Behind this cover lie the valves, regulator and stops of a wafer station. A fitter takes it off to reach them. x is from the middle, heights from the top of the base plate.

- It closes the housing's flat front, 460 mm wide. The frame offers edges to fasten to: the floor from 0 to 10, the deck from 80 to 88, and the side plates' ends, 9 mm wide, at x ±226.
- Beyond x ±170 the towers' own covers begin at height 80.
- Two fixed M5 push screws reach the floor's edge at x ±206, height 5. The housing, with this cover, can shift ±1.5 mm sideways past them.
- The housing also slides on the base plate, so don't touch it.
- Stand no more than 5 mm proud of the frame.
- Load: handling only.
- Cleanroom, wiped with alcohol.
- 150 a year.

The frame's front is flat, so the cover can be a flat sheet with no folds: 1 mm stainless 304, laser-cut and polished. It needs no paint that could chip in a cleanroom, and weighs about 0.3 kg. At 150 a year, laser cutting avoids a punching tool.

The sheet is 460 mm wide and 77.8 mm high at the sides, which leaves a 0.2 mm seam under the tower covers. Between the towers it rises to 86 mm and covers the deck's edge. Its lower edge stays 2 mm above the base plate, so it doesn't rub when the housing is adjusted.

Two notches, 9 mm wide, are open at the bottom. They let the cover lift off without disturbing the M5 push screws, and leave 2 mm either side of them, where the housing shifts 1.5 mm. Notches of 7 mm would leave only 1 mm a side, and the cover would strike the screws 0.5 mm short of the full shift.

Eight 3.4 mm holes take M3 screws: three into the deck, three into the floor and one into each side plate.

CAD program (build123d, mm):

```python
"""Front cover. Lies flat, outer face up, with its lower edge on the x axis, 2 mm above the base plate's top.
The heights in the constants count from the base plate's underside, 10 mm below its top."""

from build123d import *

CLEAR = {2: 2.4, 2.5: 2.9, 3: 3.4, 4: 4.5, 5: 5.5}
BASE_T = 10
ADJUSTER_X = 206
ADJUSTER_BAR = 10
PUSH_Z = BASE_T + ADJUSTER_BAR / 2
BODY_X = 230
PLATE_T = 8
DECK_UNDER = 90
DECK_Z = 98
SIDE_X = BODY_X - PLATE_T / 2
GAP_X = 170
SHEET = 1
SEAM = 0.2
PUSH_NOTCH = 9  # leaves 2 either side of an M5 push screw, as the housing shifts 1.5
COVER_Z, LOW_SCREW_Z, SIDE_SCREW_Z, DECK_SCREW_Z = 12, 16, 51, 94
DECK_SCREW_X = (-160, 0, 160)
FRONT_LOW_X = (-180, 0, 180)
FRONT_SCREWS = [*((x, DECK_SCREW_Z) for x in DECK_SCREW_X), *((x, LOW_SCREW_Z) for x in FRONT_LOW_X), (-SIDE_X, SIDE_SCREW_Z), (SIDE_X, SIDE_SCREW_Z)]
right = BODY_X
screws = FRONT_SCREWS
notches = (-ADJUSTER_X, ADJUSTER_X)

with BuildPart() as cover:
    with BuildSketch():
        with Locations((-BODY_X, 0)):
            Rectangle(BODY_X + right, DECK_UNDER - SEAM - COVER_Z, align=Align.MIN)
        Rectangle(2 * (GAP_X - SEAM), DECK_Z - COVER_Z, align=(Align.CENTER, Align.MIN))
        with Locations(*[(x, z - COVER_Z) for x, z in screws]):
            Circle(CLEAR[3] / 2, mode=Mode.SUBTRACT)
        for x in notches:
            with Locations((x, 0)):
                SlotCenterToCenter(2 * (PUSH_Z - COVER_Z), PUSH_NOTCH, rotation=90, mode=Mode.SUBTRACT)  # lets the push screw reach the floor
    extrude(amount=SHEET)

result = cover.part
```
